A satellite antenna stands on a mast above a 3 mm aluminium crossbar on a delivery vehicle, and people lean on it. This part lies between the mast's round foot, 88 mm in diameter, and the crossbar, and spreads the load into the thin sheet. One M8 screw comes up through the centre. The crossbar has four M4 threads, 38 mm from the centre in both directions, for button-head screws with 7.6 mm heads. A 100 N push at the antenna tips the mast with 13.5 N m. It stands in the rain, and 100 are made a year.

The tipping moment should reach the crossbar at its four threads, not only around the M8 hole. Across 76 mm it comes to 178 N a pair, or 89 N a screw, which is little for M4.

A 2 mm sheet of 5052 aluminium is enough, because the thick foot above keeps it flat over most of its area. It is the same metal as the crossbar, so the two sheets do not corrode each other in the rain. It is cut by laser and coated, with no fold.

I make it 94 mm square with 8 mm corners. The screws then sit 9 mm from the edges, out in the corners, where their heads clear the round foot by about 6 mm. The holes are 4.5 mm for the M4 screws and 9 mm for the M8.

The model, in CadQuery:

```python
"""Antenna plate."""

import cadquery as cq

SIDES = (1, -1)  # left, right
CLEAR = {3: 3.4, 4: 4.5, 5: 5.5, 6: 6.6, 8: 9, 10: 11}
GNSS_PLATE, GNSS_PLATE_T = 94, 2
GNSS_SCREWS = [(a * 38, b * 38) for a in SIDES for b in SIDES]

plate = (
    cq.Workplane("XY")
    .rect(GNSS_PLATE, GNSS_PLATE)
    .extrude(GNSS_PLATE_T)
    .edges("|Z")
    .fillet(8)
    .faces(">Z")
    .workplane(origin=(0, 0, GNSS_PLATE_T))
    .hole(CLEAR[8])
    .faces(">Z")
    .workplane(origin=(0, 0, GNSS_PLATE_T))
    .pushPoints(GNSS_SCREWS)
    .hole(CLEAR[4])
)

result = plate
```
